- Spring bolt of a door latch: 12.7 mm throw, pushed in by the strike on one side, holding the door with the other.
- Depths in mm from the faceplate's outside, inward.
- Plates at 0 to 0.91 and 1.67 to 2.58 guide it, in an opening 18.7 tall with flats 5.15 and 8.15 from the axis. The rear plate also stops it.
- Barrel bore 20, to depth 33. Dents from 24 leave 5.3 free between them at each side.
- The latch case blocks the way at 23.0, with a 7.2 gap in the middle. The bolt may be drawn back 14.2.
- A retractor's crossbar, 6.4 wide and 2 thick, pulls it through two 2.5 x 12 pins, 12.1 apart. A 9.5 mm spring presses on the crossbar.
- Break-in load: 2,700 N on the near flat, 3 outside the faceplate.
- 200,000 a year; visible, indoors.

A bevel, a guide and several pockets in one small piece suit die casting. I use nickel-plated zinc.

The nose is 13 x 18.4 mm, 0.15 mm clear of the plates. Its bevel is an arc of 70 mm radius, from the far flat at the faceplate to the tip. A break-in bends the slotted guide with 1,560 N x 6.1 mm, about 150 MPa.

Behind the plates it widens to a 19.5 mm guide, whose front is the stop shoulder. The guide ends at 8.7 mm, which allows 14.3 mm of travel before the case. That is short for a guide, so a skid 4.8 mm wide runs on to 19 mm and passes between the dents as the bolt moves in. It keeps the bolt from cocking when the strike pushes the bevel.

A 6.8 mm slot takes the crossbar, with cross holes for the pins and a round room for the spring. Two hollows under the bevel even out the walls.

The part in FreeCAD (millimetres):

```python
"""Bolt."""

import math

import FreeCAD as App
import Part
from FreeCAD import Vector

BACKSET = 60
BARREL_T = 0.76
PLATE_T = 0.91
CASE_T = 1.21
END_PLAY, FIT, PLAY, DRAFT = 0.1, 0.2, 0.3, 2.2
SHOULDER_Z = 2 * PLATE_T + BARREL_T
DENT_Z = 25
BOLT_D, BOLT_FLAT, BOLT_HEEL, THROW = 18.4, 5, 8, 12.7  # standard 1/2 inch throw
BEVEL_R, TIP_W, TIP_R = 70, 1.2, 35
STROKE, GUIDE_D, GUIDE_FLAT = 14.3, 19.5, 9.4
SKID_W, SKID_Z = 4.8, 19
CORE_W, CORE_Y, CORE_Z = 4.6, 4.4, -6
NOSE_X = DENT_Z - BARREL_T - CASE_T - BACKSET
FORK_W = 6.4
FORK_T = 2
TOOTH_Y = 7.35
PIN_D = 2.5
PIN_Y, PIN_Z = TOOTH_Y - (PIN_D + END_PLAY) / 2, SHOULDER_Z + FORK_T + (PIN_D + END_PLAY) / 2
SPRING_D = 9.5

X, Y, Z = Vector(1, 0, 0), Vector(0, 1, 0), Vector(0, 0, 1)


def outline(arcs):
    """Closed wire through the arcs, with lines across the gaps."""
    edges = []
    for arc, following in zip(arcs, arcs[1:] + arcs[:1]):
        edges.append(arc)
        start = arc.valueAt(arc.LastParameter)
        end = following.valueAt(following.FirstParameter)
        if (end - start).Length > 1e-6:
            edges.append(Part.makeLine(start, end))
    return Part.Wire(edges)


def rectangle(x, length, width, z):
    """Rectangular wire centred on (x, 0)."""
    a, b = length / 2, width / 2
    return Part.makePolygon([
        Vector(x - a, -b, z),
        Vector(x + a, -b, z),
        Vector(x + a, b, z),
        Vector(x - a, b, z),
        Vector(x - a, -b, z),
    ])


def fillet_floor(shape, up, radius):
    """Round the edges of the face that lies lowest along up."""
    floor = min(shape.Faces, key=lambda f: f.CenterOfMass.dot(up))
    return shape.makeFillet(radius, floor.Edges)


def bolt_section(inset, z):
    """Round bar with a flat and a heel, corners rounded by 1."""
    reach = BOLT_D / 2 - 1
    flat = math.degrees(math.acos((BOLT_FLAT - 1) / reach))
    heel = math.degrees(math.acos((1 - BOLT_HEEL) / reach))

    def corner(at, start, end):
        angle = math.radians(at)
        centre = Vector(reach * math.cos(angle), reach * math.sin(angle), z)
        return Part.makeCircle(1 - inset, centre, Z, start, end)

    def side(start, end):
        return Part.makeCircle(BOLT_D / 2 - inset, Vector(0, 0, z), Z, start, end)

    return outline([
        corner(flat, 0, flat),
        side(flat, heel),
        corner(heel, heel, 180),
        corner(-heel, 180, 360 - heel),
        side(360 - heel, 360 - flat),
        corner(-flat, 360 - flat, 360),
    ])


rear = NOSE_X + BACKSET - STROKE

bevel_start = Vector(BOLT_FLAT - TIP_W, BOLT_D, -THROW)
bevel_end = Vector(-BOLT_HEEL, BOLT_D, 0)
chord = bevel_end - bevel_start
sagitta = BEVEL_R - math.sqrt(BEVEL_R**2 - (chord.Length / 2) ** 2)
bulge = Vector(-chord.z, 0, chord.x) * (sagitta / chord.Length)
bevel_arc = Part.Arc(bevel_start, (bevel_start + bevel_end) * 0.5 + bulge, bevel_end)
bevel_back = Part.makePolygon([
    bevel_end,
    Vector(-BOLT_D, BOLT_D, rear),
    Vector(BOLT_D, BOLT_D, rear),
    Vector(BOLT_D, BOLT_D, -THROW),
    bevel_start,
])
bevel = Part.Face(Part.Wire([bevel_arc.toShape()] + bevel_back.Edges)).extrude(
    Vector(0, -2 * BOLT_D, 0)
)
tip_middle = Vector(BOLT_FLAT - TIP_W, 0, -THROW)
tip_edge = min(bevel.Edges, key=lambda e: e.CenterOfMass.distanceToPoint(tip_middle))
bevel = bevel.makeFillet(1.5, [tip_edge])

tip = Part.makeCylinder(
    TIP_R, 2 * BOLT_D, Vector(-BOLT_D, 0, TIP_R - THROW - END_PLAY), X
)
bolt_inset = (STROKE + SHOULDER_Z) * math.tan(math.radians(1))
bolt = Part.makeLoft(
    [bolt_section(0, SHOULDER_Z), bolt_section(bolt_inset, -STROKE)], True, True
)
bolt = bolt.common(bevel).common(tip)
bevel_middle = Vector((BOLT_FLAT - TIP_W - BOLT_HEEL) / 2, 0, -THROW / 2)
bevel_face = min(bolt.Faces, key=lambda f: f.CenterOfMass.distanceToPoint(bevel_middle))
# all but the level edges along Y
bolt = bolt.makeFillet(0.4, [e for e in bevel_face.Edges if e.BoundBox.ZLength > 0.05])

# guide and stop shoulder, with a flat that keeps the gate off the barrel
guide_h = SKID_Z - SHOULDER_Z
guide_inset = guide_h * math.tan(math.radians(0.7))
guide_side = Part.makePolygon([
    Vector(-GUIDE_D, -GUIDE_D, SHOULDER_Z),
    Vector(GUIDE_FLAT, -GUIDE_D, SHOULDER_Z),
    Vector(GUIDE_FLAT - guide_inset, -GUIDE_D, SKID_Z),
    Vector(-GUIDE_D, -GUIDE_D, SKID_Z),
    Vector(-GUIDE_D, -GUIDE_D, SHOULDER_Z),
])
guide = Part.makeCone(
    GUIDE_D / 2, GUIDE_D / 2 - guide_inset, guide_h, Vector(0, 0, SHOULDER_Z)
).common(Part.Face(guide_side).extrude(Vector(0, 2 * GUIDE_D, 0)))
bolt = bolt.fuse(guide).removeSplitter()

# leaves a skid that runs between the dents, so the strike can't cock the bolt
spread = SKID_Z * math.tan(math.radians(DRAFT))
skid = Part.makeLoft(
    [
        rectangle(-GUIDE_D / 2, GUIDE_D, SKID_W, rear),
        rectangle(-GUIDE_D / 2, GUIDE_D - 2 * spread, SKID_W - 2 * spread, rear + SKID_Z),
    ],
    True,
    True,
)
around_skid = Part.makeBox(
    2 * GUIDE_D, 2 * GUIDE_D, SKID_Z, Vector(-GUIDE_D, -GUIDE_D, rear)
).cut(skid)
bolt = bolt.cut(around_skid)

# for retractor and spring
fork_room = Part.makeLoft(
    [
        rectangle(0, FORK_W + 2 * FIT, 2 * GUIDE_D, SHOULDER_Z),
        rectangle(
            0,
            FORK_W + 2 * FIT + 2 * spread,
            2 * GUIDE_D + 2 * spread,
            SHOULDER_Z + SKID_Z,
        ),
    ],
    True,
    True,
)
fork_room = fillet_floor(fork_room, Z, 0.35)
spring_room = Part.makeCone(
    SPRING_D / 2 + PLAY,
    SPRING_D / 2 + PLAY + spread,
    SKID_Z,
    Vector(0, 0, SHOULDER_Z + FORK_T),
)
spring_room = fillet_floor(spring_room, Z, 0.35)
bolt = bolt.cut(fork_room).cut(spring_room)


# hollows under the bevel
def core_section(inset, z):
    """Rectangle with corners rounded by 1.6."""
    a, b = (FORK_W - 2 * FIT) / 2 - 1.6, CORE_W / 2 - 1.6
    corners = [(a, b), (-a, b), (-a, -b), (a, -b)]
    return outline([
        Part.makeCircle(1.6 - inset, Vector(x, CORE_Y + y, z), Z, 90 * i, 90 * (i + 1))
        for i, (x, y) in enumerate(corners)
    ])


above_floor = Part.makeBox(2 * GUIDE_D, 2 * GUIDE_D, GUIDE_D, Vector(-GUIDE_D, -GUIDE_D, 0))
above_floor.rotate(Vector(0, 0, 0), Y, 45)
above_floor.translate(Vector(0, 0, CORE_Z))
core_inset = (THROW + SHOULDER_Z) * math.tan(math.radians(DRAFT))
core = Part.makeLoft(
    [core_section(0, SHOULDER_Z), core_section(core_inset, -THROW)], True, True
).common(above_floor)
core = fillet_floor(core, Vector(1, 0, 1), 0.5)
bolt = bolt.cut(core).cut(core.mirror(Vector(0, 0, 0), Y))

for y in (-PIN_Y, PIN_Y):
    pin_hole = Part.makeCylinder(
        (PIN_D + FIT) / 2, 2 * BACKSET, Vector(-BACKSET, y, PIN_Z), X
    )
    bolt = bolt.cut(pin_hole)

result = bolt.removeSplitter()
Part.show(result)
```
